An aircraft's nose is made of two thin half-shells that meet under the chin at y 0. One piece shall join them there and carry a camera and the front of the battery tray. Datum: x aft from the wing's leading edge, z up.

- Belly line outside: z 69 at x −104, 41 at −73, 14 at −26, 8 at −10. The seat for this piece lies 1.2 mm inside it.
- Leave free: the air inlet, x −64 to −46, y ±11, and a 16 mm camera hole at x −26, y 0.
- Camera board: underside z 29, 2 mm tapping screws at x −26 and −13.5, y ±10.5.
- Battery tray: underside z 56, 2 mm tapping screws at x −73, y ±7. It brings 18 N down at 4 g.
- Behind: a frame's flat front face at x −3, solid near y 0 up to z 22, but for a 4.2 mm hole at y 0, z 15.5, whose peg ends 0.4 mm short of the face.
- Three needed a year.

The floor curves upward, steeply toward the front, while tray and camera need level seats at two heights. Printing in PA12 powder gives the curved strip and its posts together, without a tool.

The strip is 0.9 mm thick and 32 mm wide, so each half-shell gets a 16 mm lap along the seam from x −104 to −10. Inlet and camera hole are cut through it at their given sizes.

The tray stands on a block 8 mm long and 24 mm wide. Its 18 N is spread over 192 mm², about 0.1 MPa. Four 4.4 mm posts carry the camera. All screw holes are 1.5 mm pilots, 8 mm deep. At the rear, a 12 mm wide block reaches the frame's face between z 11 and 17 and ties the strip to it. The peg hole there leaves about 59 of its 72 mm² for glue.

CAD program (CadQuery, mm):

```python
"""Chin strip. Joins the pod's halves under the nose, and carries the camera and the battery tray's front."""

import math
import cadquery as cq

SIDES = (1, -1)  # right, left
PILOT, PILOT_DEPTH = 1.5, 7  # for 2 mm tapping screws that go in 7 mm
WING_Z = 175
POD_TOP = WING_Z - 0.2
NOSE = ((-119, 92, 108, 20, 24, 19), (-110, 67, 112, 25, 54, 27), (-62, 25, POD_TOP, 41, 89, 57), (-8, 7, POD_TOP, 43, 84, 59))
CABIN = (NOSE[-1], (99, -5, POD_TOP, 54, 83, 60), (206, 4, POD_TOP, 41, 75, 62))
POD_WALL = 1
POD_CORNER = 6
POD_DRAFT = 1.3  # crown of top and belly, in degrees
POD_FIT = POD_WALL + 0.2  # what is glued inside keeps this far from the outside
INLET_X, INLET_Y = (-64, -46), 11  # cooling air in at the chin
CAMERA_X, CAMERA_Z, CAMERA_WINDOW = -26, 29, 16
CAMERA_HOLES = [(CAMERA_X + dx, y) for dx in (0, 12.5) for y in (-10.5, 10.5)]
FRONT_X = -3
SHELF_Z = 56
SHELF_FROM = -79
SHELF_SCREWS = [(SHELF_FROM + 6, y) for y in (-7, 7)]


def block(x, y, z):
    """A box between pairs of limits."""
    return cq.Workplane("XY").box(x[1] - x[0], y[1] - y[0], z[1] - z[0], centered=False).translate((x[0], y[0], z[0]))


def between(a, b, t):
    return a + (b - a) * t


def blend(rows, t):
    n = len(rows) - 1
    return [sum(math.comb(n, k) * t**k * (1 - t) ** (n - k) * row[i] for k, row in enumerate(rows)) for i in range(6)]


def widest(belly, top, low, wide, high):
    return between(belly, top, math.sqrt(wide - low) / (math.sqrt(wide - low) + math.sqrt(wide - high)))


def pod_row(x, inset, rows):
    """The row at x, moved inward square to the skin."""
    t = (x - rows[0][0]) / (rows[-1][0] - rows[0][0])
    for _ in range(12):
        before, after = blend(rows, t - 1e-3), blend(rows, t + 1e-3)
        t += (x - blend(rows, t)[0]) * 2e-3 / (after[0] - before[0])
    _, belly, top, low, wide, high = blend(rows, t)
    _, d_belly, d_top, d_low, d_wide, d_high = [(b - a) / (after[0] - before[0]) for a, b in zip(before, after)]
    mid, corners = widest(belly, top, low, wide, high), []
    for half, rise, d_half, d_rise in ((low, mid - belly, d_low, -d_belly), (high, top - mid, d_high, d_top)):
        lean = min(2 * math.atan((wide - half) / rise), 1.2)
        flat_in, side_in = inset * math.hypot(1, d_rise), inset * math.hypot(1, d_half * math.cos(lean) + d_rise * math.sin(lean))
        corners.append((flat_in, half - (side_in - flat_in * math.sin(lean)) / math.cos(lean)))
    return x, belly + corners[0][0], top - corners[1][0], corners[0][1], wide - inset * math.hypot(1, d_wide), corners[1][1]


def pod_outline(x, inset, rows):
    """The section at x, drawn as seen along -x: flat top and belly, bulged sides."""
    _, belly, top, low, wide, high = pod_row(x, inset, rows)
    crown = math.tan(math.radians(POD_DRAFT))
    foot_z, wide_z, shoulder_z = belly + low * crown, widest(belly, top, low, wide, high), top - high * crown
    (foot, bulge, shoulder), (left_foot, left_bulge, left_shoulder) = [
        ((side * low, foot_z), (side * wide, wide_z), (side * high, shoulder_z)) for side in SIDES
    ]
    wire = (
        cq.Workplane("XY")
        .moveTo(0, belly)
        .lineTo(*foot)
        .threePointArc(bulge, shoulder)
        .lineTo(0, top)
        .lineTo(*left_shoulder)
        .threePointArc(left_bulge, left_foot)
        .close()
        .val()
    )
    face = cq.Face.makeFromWires(wire)
    face = face.fillet2D(POD_CORNER - inset, [corner for corner in face.Vertices() if abs(corner.X) > 1])
    return face.outerWire().moved(cq.Location(cq.Plane.named("YZ", (x, 0, 0))))


def pod_nose(inset):
    """The nose, drawn in from the outside by inset."""
    stations = [(NOSE[0][0] + inset, NOSE)]
    stations += [(blend(NOSE, k / 8)[0] + inset * (8 - k) / 8, NOSE) for k in range(1, 8)]
    stations += [(CABIN[0][0], CABIN)]
    return cq.Workplane(obj=cq.Solid.makeLoft([pod_outline(x, inset, rows) for x, rows in stations]))


posts = (
    cq.Workplane("XY")
    .pushPoints(CAMERA_HOLES)
    .circle(2.2)
    .extrude(CAMERA_Z)
    .union(block((-16, FRONT_X - 5.5), (-6, 6), (0, 17)))
    .union(block((SHELF_FROM + 2, SHELF_FROM + 10), (-12, 12), (0, SHELF_Z)))
    .intersect(pod_nose(POD_FIT + 0.4))
    .union(block((-10, FRONT_X), (-6, 6), (11, 17)))
)

inlet = block(INLET_X, (-INLET_Y, INLET_Y), (0, 50)).edges("|Z").fillet(5)
camera_window = cq.Workplane("XY").center(CAMERA_X, 0).circle(CAMERA_WINDOW / 2).extrude(50)

strip = (
    block((-104, -10), (-16, 16), (0, 90))
    .edges("|Z")
    .fillet(4)
    .intersect(pod_nose(POD_FIT))
    .cut(pod_nose(POD_FIT + 0.9))
    .cut(inlet)
    .cut(camera_window)
    .union(posts)
)
for z, holes in ((CAMERA_Z, CAMERA_HOLES), (SHELF_Z, SHELF_SCREWS)):
    pilots = cq.Workplane("XY", origin=(0, 0, z)).pushPoints(holes).circle(PILOT / 2).extrude(-(PILOT_DEPTH + 1))
    strip = strip.cut(pilots)

result = strip
```
